Each end of a small plastic flap turns in a block like this on a lab instrument. A tray pushes the flap open whenever it swings out, and a spring shuts it.
- 800 a year: two per instrument, left and right, preferably one shape.
- The block sits on the outer face of a 1.5 mm steel frame. The frame has two 3.4 mm holes, 16 mm apart on a vertical line, and M3 x 8 screws come through from behind.
- The flap's axis is horizontal, midway between the holes and 4.5 mm in front of the frame.
- Its pin is ABS, 4 mm in diameter. It comes from the flap's side and ends 1.5 mm short of the line of holes. The flap's lug begins 9.3 mm from that line.
- The side edge of the flap's panel is 8.5 mm from that line. The panel reaches 8 mm below the axis, and this foot swings inward beside the block as the flap opens. The case opening leaves the flap 1 mm of play to either side.
- The case's inner face is 8.5 mm in front of the frame.
- The flap turns through 105°, without lubrication. A stalled tray pushes it with about 9 N.

The pin turns dry, so the block is acetal, which slides well on ABS and needs no separate bush. It is a rectangular piece, 14 x 24 x 8 mm, sawn from bar, then drilled and tapped in a jig.

The 8 mm thickness leaves 0.5 mm to the case. The bore for the pin is 4.3 mm, 0.15 mm free all round, and keeps 1.35 mm of wall on the outer side.

At 14 mm wide, the block reaches 7 mm toward the flap. That covers 5.5 mm of the pin and leaves 2.3 mm to the flap's lug. It also leaves 1.5 mm to the edge of the flap's panel, and the flap can shift 1 mm sideways. A 16 mm block would cover 6.5 mm of the pin but leave only 0.5 mm to the panel, whose foot could then catch on the block and jam the flap.

Even if one pin took the whole 9 N, the pressure would be 9 / (4 x 5.5) = 0.41 MPa, which is low for acetal.

The M3 threads are cut straight into the plastic. Each screw engages 8 - 1.5 = 6.5 mm, more than two diameters. There are 4.35 mm between each thread and the bore. The bore goes right through and the block is symmetrical, so the same piece fits left and right.

The part in OpenSCAD (millimetres):

```openscad
// Hinge block, lying on its back: z = 0 is the frame's outer face, +z points to the case, y is up.
// FRAME_Y and FLAP_Y are places in the instrument; their difference is the axis's distance from the frame.

$fn = 96;

FRAME_Y = -237.5;
FLAP_Y = -242;
FLAP_PIN = 4;

size = [14, 24, 8];
hole_d = 3;
hole_pitch = 16;
eps = 0.01;

difference() {
    translate([-size.x / 2, -size.y / 2, 0])
        cube(size);

    for (y = [-hole_pitch / 2, hole_pitch / 2])
        translate([0, y, -eps])
            cylinder(d = hole_d, h = size.z + 2 * eps);

    translate([0, 0, FRAME_Y - FLAP_Y])
        rotate([0, 90, 0])
            cylinder(d = FLAP_PIN + 0.3, h = size.x + 2 * eps, center = true);
}
```
